This part closes the rear of a guided air cylinder and lets air in behind the piston. Take x = 0 at the joint with the 83 x 36 mm body, positive into the body; y from the middle, z from the underside.

The bore is 20 H8 at z 17, sealed by a 17 x 1.5 O-ring. A polyurethane stop ring, 13.2 to 18 mm in diameter, must land at x = 6 with up to 1.2 kN, and air must still reach the piston. At that moment an M6 nut, 10 mm across flats, fills x 2.3 to 7.5, and the rod's tail reaches x = -0.5. Two 14 mm guide rods at y ±29, z 18.5 reach x = -10.5 and may not stand out behind. The hardest landing squeezes the stop ring by about 1 mm, and nut, rod and guide rods then go that much further back.

The body offers M4 threads at (35, 4.5), (35, 31.5) and (±15, 17), and a 4 mm dowel, 4 mm proud, at (-24, 31). The M5 air port faces -y. Switch cables leave the body's top within 8 mm of the middle. Pressure is 10 bar, proof 15; 1,500 a year.

The guide rods decide the thickness: 11 mm, as at the front, would hide their ends by 0.5 mm at rest, but in the hardest landing they go about 1 mm further, to x = -11.5, and would stand out 0.5 mm behind. At 12 mm the same landing leaves them 0.5 mm inside. The extra 1 mm lies wholly behind and makes the cylinder 106 mm long instead of 105. The cap is milled from 6061-T6 flat bar, because every passage can be a straight drilling.

A 19.95 mm spigot, 6 mm long, enters the bore, carries the O-ring and forms the stop face. In it a 13 mm pocket clears the nut's 11.5 mm corners. The pocket runs 14.5 mm deep and leaves a 3.5 mm floor, so that it also crosses the air riser and no separate feed hole is needed.

Air enters at the M5 port and follows a 3.6 mm duct, which passes 2.7 mm below the guide hole. A 2 mm riser, drilled from the underside and closed by a pressed ball, joins duct and pocket. A groove 3 mm wide and 1 mm deep across the spigot's face lets air round the seated ring.

Screw heads sink 5.1 mm, below the outer face, so that M4 x 14 screws reach 7.1 mm into the body. A 16 mm notch on top lets the cables out.

CAD program (build123d, mm):

```python
"""Rear cap."""

import math
from build123d import *

BORE = 20
PISTON_Z = 17  # the bore lies low, clear of the sensor slots
GUIDE_Y = 29
GUIDE_Z = 18.5
CORE = {4: 3.3, 5: 4.2, 6: 5.0, 8: 6.8}
DRILL_POINT = 140
LEAD_IN = 0.3
EDGE = 0.3
WIDTH = 83
HEIGHT = 36
CORNER_R = 1
SLOT_DEPTH = 6.5
NOTCH_W = 16
CHANNEL_DEPTH = 1  # along the underside
CAP_T = {1: 11, -1: 12}  # front, rear: the rear one hides the guide rods' ends in the hardest landing too
CAP_INSET = 0.2
GUIDE_CLEAR_D = 15
CAP_SCREW_CLEAR = 4.5
CORNER_SCREW_Y = 35
CORNER_SCREW_Z = (4.5, 31.5)
INNER_SCREW_Y = 15
HEAD_SINK_D = 7.5
HEAD_DEPTH = {1: 4.1, -1: 5.1}  # front, rear: both leave 6.9 under the heads, for the same screws
CORNER_RECESS_R = 4.3
DOWEL_AT = {1: (-35, 31), -1: (-24, 31)}  # front, rear: unlike, so that each cap fits one end only
DOWEL_CLEAR = 4.2
DOWEL_ROOM = 5
SPIGOT_D = BORE - 0.05
SPIGOT_L = {1: 7.5, -1: 6}  # front, rear: the front one holds the rod bush
SPIGOT_LEAD = 0.5
CORD_GROOVE_W = 2
CORD_GROOVE_DEPTH = 1.15
CAP_RING_AT = {1: 4, -1: 3}  # front, rear: from the joint face
PORT_THREAD = 5  # M5 x 0.8 air port to ISO 16030
PORT_Z = 6.5
FRONT_PORT_X = 5  # from the joint face
REAR_PORT_X = 6.5
PORT_TAP = 6
PORT_DRILL = 7.5
DUCT_D = 3.6
DUCT_PAST = 1  # beyond the riser
RISER_D = 2
RISER_X = {1: FRONT_PORT_X - 0.6, -1: REAR_PORT_X}  # front, rear: the front one keeps clear of the seal's seat
BALL_SEAT_D = 2.45
BALL_SEAT_DEPTH = 2.9
VENT_W = 3  # lets the air round the seated buffer
VENT_DEPTH = 1
NUT_POCKET_D = 13
NUT_POCKET_FLOOR = 3.5
ROD_CLEAR_D = 11
GUIDES = [(-GUIDE_Y, GUIDE_Z), (GUIDE_Y, GUIDE_Z)]
CORNER_SCREWS = [(CORNER_SCREW_Y, z) for z in CORNER_SCREW_Z]
INNER_SCREWS = [(-INNER_SCREW_Y, PISTON_Z), (INNER_SCREW_Y, PISTON_Z)]
CAP_W = WIDTH - 2 * CAP_INSET
CAP_H = HEIGHT - 2 * CAP_INSET
RISER_TOP = PISTON_Z - ROD_CLEAR_D / 2 + 0.5
UNDER_TOP = (Align.CENTER, Align.CENTER, Align.MAX)


def tan(degrees):
    return math.tan(math.radians(degrees))


def point_length(d):
    """Length of a drill's cone."""
    return d / 2 / tan(DRILL_POINT / 2)


def facing(x, way, spots):
    """Planes at the spots (y, z) of a face at x that looks along way * x."""
    return [Plane((x, y, z), x_dir=(0, 1, 0), z_dir=(way, 0, 0)) for y, z in spots]


def half_section(corners):
    """Half section of a round piece about z, from its corners (diameter, z)."""
    with BuildSketch(Plane.XZ) as section:
        with BuildLine():
            Polyline([(d / 2, z) for d, z in corners], close=True)
        make_face()
    return section.sketch


def stepped_hole(*corners):
    """The room of a hole under z = 0, from its corners (diameter, depth)."""
    floor = [(0, corners[-1][1])] if corners[-1][0] else []
    with BuildPart() as room:
        revolve(half_section([(d, -depth) for d, depth in [(0, 0), *corners, *floor]]), Axis.Z)
    return room.part


def mouth(d, at=0, lead=LEAD_IN):
    """Corners of a chamfered mouth."""
    return [(d + 2 * lead, at), (d, at + lead)]


def drilled(d, depth):
    """Corners of a drilled hole's end."""
    return [(d, depth), (0, depth + point_length(d))]


def tapped(size, thread, depth, at=0, lead=LEAD_IN):
    """Corners of a blind tapped hole that begins at a depth."""
    return [*mouth(size, at, lead), (size, thread), (CORE[size], thread), *drilled(CORE[size], depth)]


def rounded_block(w, h, x0, x1):
    """The housing's plain section from x0 to x1, with the edges of both ends broken."""
    with BuildPart() as block:
        with BuildSketch(Plane.YZ.offset(x0)):
            with Locations((0, HEIGHT / 2)):
                RectangleRounded(w, h, CORNER_R)
        extrude(amount=x1 - x0)
        chamfer([e for f in block.faces().filter_by(Axis.X) for e in f.edges()], EDGE)
    return block.part


def cap_blank(way, port_x):
    """What both caps share. The joint face is x = 0, the outer face way * CAP_T[way], and the spigot points the other way."""
    outer, length = way * CAP_T[way], SPIGOT_L[way]
    root = BORE - 2 * CORD_GROOVE_DEPTH
    near, far = CAP_RING_AT[way] - CORD_GROOVE_W / 2, CAP_RING_AT[way] + CORD_GROOVE_W / 2
    with BuildPart() as cap:
        add(rounded_block(CAP_W, CAP_H, min(0, outer), max(0, outer)))
        # Notch for the switch cables, and the underside's channel
        with BuildSketch(Plane.YZ):
            with Locations((0, HEIGHT)):
                Rectangle(NOTCH_W, 2 * SLOT_DEPTH)
            Rectangle(NOTCH_W, 2 * CHANNEL_DEPTH)
        extrude(amount=outer, mode=Mode.SUBTRACT)
        round_notch = cap.edges().filter_by_position(Axis.Y, -NOTCH_W / 2, NOTCH_W / 2).filter_by_position(Axis.Z, HEIGHT / 2, HEIGHT - 1)
        chamfer(round_notch.filter_by_position(Axis.X, outer - 0.1, outer + 0.1), EDGE)
        with BuildSketch(Plane.YZ):
            with Locations([(y, HEIGHT - CAP_INSET) for y in (-NOTCH_W / 2, NOTCH_W / 2)]):
                RegularPolygon(EDGE, 4)  # breaks the notch's upper edges
        extrude(amount=outer, mode=Mode.SUBTRACT)
        # Spigot with its O-ring groove, and the air groove in its face
        spigot = facing(0, -way, [(0, PISTON_Z)])[0]
        profile = [(0, 0), (SPIGOT_D, 0), (SPIGOT_D, near), (root, near), (root, far), (SPIGOT_D, far), (SPIGOT_D, length - SPIGOT_LEAD), (SPIGOT_D - 2 * SPIGOT_LEAD, length), (0, length)]
        revolve(spigot * half_section(profile), Axis(spigot.origin, spigot.z_dir))
        with Locations((-way * length, 0, PISTON_Z)):
            Box(2 * VENT_DEPTH, VENT_W, BORE, align=UNDER_TOP, mode=Mode.SUBTRACT)
        # Screws: open recesses in the far corners, counterbores beside the bore
        reach = 4 * CORNER_RECESS_R
        with BuildSketch(Plane.YZ.offset(outer)):
            for y, z in CORNER_SCREWS:
                out = reach / 2 - CORNER_RECESS_R
                with Locations((y + out, z + math.copysign(out, z - HEIGHT / 2))):
                    RectangleRounded(reach, reach, CORNER_RECESS_R)
        extrude(amount=-way * HEAD_DEPTH[way], mode=Mode.SUBTRACT)
        with Locations(facing(outer, way, CORNER_SCREWS)):
            Hole(CAP_SCREW_CLEAR / 2, CAP_T[way])
        with Locations(facing(outer, way, INNER_SCREWS)):
            CounterBoreHole(CAP_SCREW_CLEAR / 2, HEAD_SINK_D / 2, HEAD_DEPTH[way], CAP_T[way])
        with Locations(facing(0, -way, [DOWEL_AT[way]])):
            add(stepped_hole(*mouth(DOWEL_CLEAR), *drilled(DOWEL_CLEAR, DOWEL_ROOM)), mode=Mode.SUBTRACT)
        # The guide rods pass with room to spare
        with Locations(facing(0, -way, GUIDES)):
            add(stepped_hole(*mouth(GUIDE_CLEAR_D), (GUIDE_CLEAR_D, CAP_T[way])), mode=Mode.SUBTRACT)
        # Port, duct under the guide rod, and riser to the centre with the seat of its ball
        with Locations(Plane((way * port_x, -CAP_W / 2, PORT_Z), z_dir=(0, -1, 0))):
            add(stepped_hole(*tapped(PORT_THREAD, PORT_TAP, PORT_DRILL)), mode=Mode.SUBTRACT)
            add(stepped_hole((DUCT_D, 0), *drilled(DUCT_D, CAP_W / 2 + DUCT_PAST)), mode=Mode.SUBTRACT)
        with Locations(Plane((way * RISER_X[way], 0, CHANNEL_DEPTH), z_dir=(0, 0, -1))):
            add(stepped_hole(*mouth(BALL_SEAT_D), (BALL_SEAT_D, BALL_SEAT_DEPTH), (RISER_D, BALL_SEAT_DEPTH), *drilled(RISER_D, RISER_TOP - CHANNEL_DEPTH)), mode=Mode.SUBTRACT)
    return cap.part


with BuildPart() as cap:
    add(cap_blank(-1, REAR_PORT_X))
    # Pocket for the piston nut; the riser opens into it
    with Locations(facing(SPIGOT_L[-1], 1, [(0, PISTON_Z)])):
        add(stepped_hole(*mouth(NUT_POCKET_D), (NUT_POCKET_D, SPIGOT_L[-1] + CAP_T[-1] - NUT_POCKET_FLOOR)), mode=Mode.SUBTRACT)
    with Locations(facing(-CAP_T[-1], -1, GUIDES)):
        add(stepped_hole(*mouth(GUIDE_CLEAR_D)), mode=Mode.SUBTRACT)

result = cap.part
```
